Infusion bags of up to 2 kg hang by their loops over a laboratory instrument. Each needs a hook that lifts out for storage and turns freely; 450 a year.

The hook stands in an upright blind hole, 6.1 mm in diameter and 15 deep. The bottom of that hole is the datum. The instrument's flat top lies 5 mm below it. A bag with its loop is 250 mm long and must hang clear of that top. Above the hole the hook passes a sleeve of 6.4 bore and 13 length, so it must be straight there. The loop must not slide off when the hook is turned, and a careless pull of 50 N straight down must not bend it. Gloved hands handle it, and it is wiped with disinfectant.

A rod that fits the 6.1 mm hole can be the whole hook: 6 mm stainless steel, bent cold, with no weld to trap dirt.

The stem is straight for 279 mm. The rod then turns over by 135°, runs down for 25 mm and turns up again by 90° into a 15 mm tip, both bends with a 9 mm radius. The loop settles in the dip between two rising sides. That dip lies 268 mm above the hole's bottom, so a 250 mm bag hangs about 23 mm clear of the instrument's top.

The dip is 39 mm from the stem's axis. A 50 N pull bends the stem with 50 × 39.4 = 1,970 N mm; over a section modulus of 21.2 mm³ that is 93 MPa, under half of the steel's yield. Sideways the stem is far weaker: the dip stands 250 mm above the hole's mouth, so 17 N there give 4,250 N mm and 200 MPa, about the yield of soft 304 steel. The instructions must therefore say that a bag is lifted off, never dragged aside. Both ends are chamfered by 0.5 mm, for gloves and for finding the hole.

CAD program (CadQuery, mm):

```python
"""Hook."""

import math
import cadquery as cq

sin = lambda degrees: math.sin(math.radians(degrees))
cos = lambda degrees: math.cos(math.radians(degrees))
LEAD_IN = 0.5
HOOK_D = 6
HOOK_STEM = 279
HOOK_R = 9
HOOK_FALL = 25
HOOK_TIP = 15
HOOK_BENDS = (135, 90)


def make_hook():
    fall, rise = HOOK_BENDS[0], HOOK_BENDS[0] - HOOK_BENDS[1]
    path = (
        cq.Workplane("YZ")
        .lineTo(0, HOOK_STEM)
        .tangentArcPoint((HOOK_R * (cos(fall) - 1), HOOK_R * sin(fall)))
        .line(-HOOK_FALL * sin(fall), HOOK_FALL * cos(fall))
        .tangentArcPoint((HOOK_R * (cos(fall) - cos(rise)), HOOK_R * (sin(fall) - sin(rise))))
        .line(-HOOK_TIP * sin(rise), HOOK_TIP * cos(rise))
    )
    hook = cq.Workplane("XY").circle(HOOK_D / 2).sweep(path)
    return hook.faces("%PLANE").edges().chamfer(LEAD_IN)


result = make_hook()
```
